- Job: holds the stator of a sealed, fanless servo motor, passes its heat to air of 40 °C, and joins two brackets. Datum: shaft axis and mounting face (z = 0, rearward).
- Brackets meet it at z = 18 and 140, with 7 mm spigots of 160 (front) and 163 (rear) and an O-ring each. Four M8 screws an end, on a 182 circle at 30° from horizontal and every 90°, reach in 16 to 17 mm.
- Stator: steel, 162 outside, z = 49 to 119, up to 110 °C, 45.1 N m.
- M12 mounting screws on a 200 circle at 45° need 20 mm circles free. Outline: 180 square.
- On top: a metal box 49 wide, z = 80 to 139.5, earthed by contact, on a 1 mm gasket squeezed to 0.8. M3 screws at x = ±15.9, z = 99.1 and 130.9; M4 earth screw at x = 13, z = 89; leads pass through a 12 mm grommet at z = 126.
- 12,000 a year.

The section is the same from end to end, so I extrude it in 6063-T6, saw it and machine the rest. A 175 barrel leaves 12.5 mm from each M12 screw's centre, against the 10 needed. Four arms 110 wide put about 5 mm of metal round the M8 threads. Fine flutes cover the arms' outer lands and flanks.

The stator's seat is 161.7, a shrink of 0.3. At 170 °C the frame grows by 0.57, so the stator drops in with 0.27 to spare. At 110 °C 0.13 of grip remains, because aluminium outgrows steel. The 163 rear register lets the stator through, and the step to the 160 front bore stops it at z = 49.

The shrink widens the ends, so registers and end faces are finished after it. On top, a 0.2 spot face stays bare for the earth, with a well 0.8 deep inside it for the gasket. Box and frame then touch metal to metal.

The model, in build123d:

```python
"""Frame."""

import math
from build123d import *

LEAD_IN = 0.5
PITCH = {3: 0.5, 4: 0.7, 5: 0.8, 8: 1.25, 12: 1.75}
TAP_DRILL = {3: 2.5, 4: 3.3, 5: 4.2, 8: 6.8, 12: 10.2}
GASKET_GAP = 0.8
FLANGE = 180
FLANGE_T = 18
AXIS_H = FLANGE / 2
BOLT_PCD = 182
BOLT_ANGLE = 30
BOLT_THREAD = 20
SPIGOT_L = 7
FRAME_END, ARM_W, BARREL_D = 140, 110, 175
GROOVE_AT, GROOVE_W, GROOVE_DEPTH = 31, 4, 7
FLUTE_PITCH, FLUTE_W, FLUTE_DEPTH = 1.5, 0.9, 0.5
LAND_FLUTES, LAND_FLUTE_AT = 10, 35
FLANK_FLUTES, FLANK_FLUTE_AT = 13, 70
FRONT_REGISTER = 160
REAR_REGISTER = 163
LEAD_HOLE_D, LEAD_HOLE_Z = 12, 126
EARTH_AT = (13, 89)
EARTH_THREAD = 5.8
STACK_Z = 49
STATOR_D = 162
STATOR_SHRINK = 0.3  # the frame goes on at 170 C; at 110 C in service 0.13 is left (0.05 at the limits), which holds 400 N m at least
POWER_Z = 115
BOX_W = 49
BOX_FRONT = 35
BOX_BACK = 24.5
BOX_R = 4
BOX_THREAD = 5.5
SPOT_W, SPOT_FROM, SPOT_DEPTH = BOX_W + 0.6, POWER_Z - BOX_FRONT - 0.3, 0.2  # milled under the box and left bare
WELL_W, WELL_L, WELL_R = BOX_W - 2, BOX_FRONT + BOX_BACK - 2, 3.2  # holds the gasket
WELL_Z, WELL_FLOOR = POWER_Z + (BOX_BACK - BOX_FRONT) / 2, AXIS_H - SPOT_DEPTH - GASKET_GAP
POWER = dict(flange=41.3, holes=31.8, thread=34.9, barrel=31.8, insert=28, pin=3.6, cup=5, key=0)


def tan(degrees):
    return math.tan(math.radians(degrees))


def polar(r, degrees):
    return r * math.cos(math.radians(degrees)), r * math.sin(math.radians(degrees))


def ring_of(pcd, count, first):
    return [polar(pcd / 2, first + 360 * k / count) for k in range(count)]


def square_of(side):
    return [(sx * side / 2, sy * side / 2) for sx, sy in ((1, 1), (-1, 1), (-1, -1), (1, -1))]


BOLT_HOLES = ring_of(BOLT_PCD, 4, BOLT_ANGLE)
POWER_HOLES = square_of(POWER["holes"])


def outline(points, plane=Plane.XZ):
    """A closed sketch through points, rounded where a point has a radius."""
    with BuildSketch(plane) as sketch:
        Polygon(*[p[:2] for p in points], align=None)
        for p in points:
            if len(p) > 2:
                fillet(sketch.vertices().sort_by_distance((*p[:2], 0))[0], p[2])
    return sketch.sketch


def inside(profile):
    """All that lies between a bored profile and the axis."""
    return outline([(0, profile[0][1]), *profile, (0, profile[-1][1])])


def drill_depth(size, thread):
    return thread + 2 * PITCH[size]


def tapped(size, thread):
    """A blind tapped hole, down from z = 0, with its drill's point."""
    r, deep = TAP_DRILL[size] / 2, drill_depth(size, thread)
    with BuildPart() as hole:
        revolve(outline([(0, 0), (size / 2, 0), (size / 2, -thread), (r, -thread), (r, -deep), (0, -deep - r / tan(59))]), Axis.Z)
    return hole.part


STATOR_SEAT_R = (STATOR_D - STATOR_SHRINK) / 2
REGISTER_Z = FRAME_END - SPIGOT_L - LEAD_IN
FRAME_BORE = [(REAR_REGISTER / 2 + 1, FRAME_END + 1), (REAR_REGISTER / 2, FRAME_END - 1), (REAR_REGISTER / 2, REGISTER_Z), (STATOR_SEAT_R, REGISTER_Z - 1),
              (STATOR_SEAT_R, STACK_Z), (FRONT_REGISTER / 2, STACK_Z), (FRONT_REGISTER / 2, FLANGE_T + LEAD_IN)]
FRAME_MOUTH = [(FRONT_REGISTER / 2 + 1, FLANGE_T - 1), (FRONT_REGISTER / 2 - LEAD_IN, FLANGE_T + 2)]


def cross_section(grooved):
    """The frame's outside: four arms round a barrel."""
    with BuildSketch() as section:
        with PolarLocations(0, 2, angular_range=180):
            RectangleRounded(FLANGE, ARM_W, 1)
        Circle(BARREL_D / 2)
        if grooved:
            flutes = [Location((side * (LAND_FLUTE_AT + k * FLUTE_PITCH), FLANGE / 2)) for side in (1, -1) for k in range(LAND_FLUTES)]
            flutes += [Location((side * ARM_W / 2, FLANK_FLUTE_AT + k * FLUTE_PITCH), -90 * side) for side in (1, -1) for k in range(FLANK_FLUTES)]
            with PolarLocations(0, 4):
                with Locations((GROOVE_AT, FLANGE / 2), (-GROOVE_AT, FLANGE / 2)):
                    RectangleRounded(GROOVE_W, 2 * GROOVE_DEPTH, 1, mode=Mode.SUBTRACT)
                with Locations(*flutes):
                    Polygon((0, -FLUTE_DEPTH), (FLUTE_W, FLUTE_DEPTH), (-FLUTE_W, FLUTE_DEPTH), align=None, mode=Mode.SUBTRACT)
    return section.sketch


def on_land(x, z):
    """A place in the well on the frame's top, z pointing out of it."""
    return Location((x, WELL_FLOOR, z), (-90, 0, 0))


with BuildPart() as frame:
    extrude(cross_section(True).moved(Pos(0, 0, FLANGE_T)), amount=FRAME_END - FLANGE_T)
    revolve(inside(FRAME_BORE), Axis.Z, mode=Mode.SUBTRACT)
    revolve(inside(FRAME_MOUTH), Axis.Z, mode=Mode.SUBTRACT)
    with Locations(*[Location((x, y, z), (turn, 0, 0)) for x, y in BOLT_HOLES for z, turn in ((FLANGE_T, 180), (FRAME_END, 0))]):
        add(tapped(8, BOLT_THREAD), mode=Mode.SUBTRACT)
    with BuildSketch(Plane(on_land(0, FRAME_END)).offset(GASKET_GAP)):
        RectangleRounded(SPOT_W, 2 * (FRAME_END - SPOT_FROM), BOX_R)
    extrude(amount=SPOT_DEPTH, mode=Mode.SUBTRACT)
    with BuildSketch(Plane(on_land(0, WELL_Z))):
        RectangleRounded(WELL_W, WELL_L, WELL_R)
    extrude(amount=GASKET_GAP, mode=Mode.SUBTRACT)
    with Locations(*[on_land(x, POWER_Z + z) for x, z in POWER_HOLES]):
        add(tapped(3, BOX_THREAD), mode=Mode.SUBTRACT)
    with Locations(on_land(*EARTH_AT)):
        add(tapped(4, EARTH_THREAD), mode=Mode.SUBTRACT)
    with Locations(on_land(0, LEAD_HOLE_Z)):
        Hole(LEAD_HOLE_D / 2, LEAD_HOLE_D)

result = frame.part
```
